Operators drop rubber washers, 16 mm across and 3 mm thick, onto a small window by hand, up to 2 mm off centre, and this part must bring each one to the middle. It lies in a round pocket 30.2 mm wide and 2 mm deep over a coated glass; a camera above sees 18 mm across, and four more look in from the sides at 45 degrees and must see the washer's wall. It is lifted out with a fingernail, through a recess at the pocket's edge, when the washer size changes; a cabinet holds 25, which makes 1,000 a year.

A loose ring does this without fasteners. It is turned from acetal rod and parted off: acetal slides easily against rubber, doesn't scratch the coated glass, and cuts cleanly at 1,000 a year without a mould.

The outside is 29.8 mm, with 0.4 mm of play in the pocket, and the bore is 17 mm. Together they let the washer sit at most 0.5 + 0.2 = 0.7 mm off centre. Its edge then reaches 8.7 mm from the middle, inside the camera's 9.

The ring is 2 mm thick, flush with the pocket. A 45 degree cone, 1.8 mm deep, opens the bore to 20.6 mm at the top, so a washer laid 2 mm aside still slides in. The same slope follows the side cameras' line of sight, which a square bore would block over about half of the washer's wall.

An 0.8 mm chamfer round the lower outside edge gives the fingernail its hold.

CAD program (build123d, mm):

```python
"""Nest ring."""

from functools import cache
from build123d import *

GLASS_D = 30
GLASS_PLAY = 0.2
WORK_D = 16
WORK_PLAY, NEST_RING_T, NEST_RING_CONE = 1, 2, 1.8  # a loose ring with a conical mouth centres it on the glass, and is changed for another size
NEST_RING_LIP = 0.8


def outline(points, plane=Plane.XY):
    """A polygon; a third number rounds that corner."""
    with BuildSketch(plane) as sketch:
        Polygon(*[p[:2] for p in points], align=None)
        for x, y, r in (p for p in points if len(p) > 2):
            fillet(sketch.vertices().sort_by_distance((x, y, 0))[0], r)
    return sketch.sketch


def chamfered(points):
    """A turned section as (radius, z); a third number is a lead-in chamfer at that corner."""
    out = []
    for a, p, b in zip([points[-1], *points], points, [*points[1:], points[0]]):
        here = Vector(*p[:2])
        out += [tuple(here + (Vector(*q[:2]) - here).normalized() * p[2])[:2] for q in (a, b)] if len(p) > 2 else [p]
    return out


def turned(points):
    revolve(outline(chamfered(points), Plane.XZ), Axis.Z)


NEST_RING_BORE, NEST_RING_D = WORK_D + WORK_PLAY, GLASS_D - GLASS_PLAY
NEST_RING_SECTION = [(NEST_RING_BORE / 2, 0), (NEST_RING_D / 2, 0, NEST_RING_LIP), (NEST_RING_D / 2, NEST_RING_T, 0.2), (NEST_RING_BORE / 2, NEST_RING_T, NEST_RING_CONE)]


@cache
def make_nest_ring():
    with BuildPart() as part:
        turned(NEST_RING_SECTION)
    return part.part


result = make_nest_ring()
```
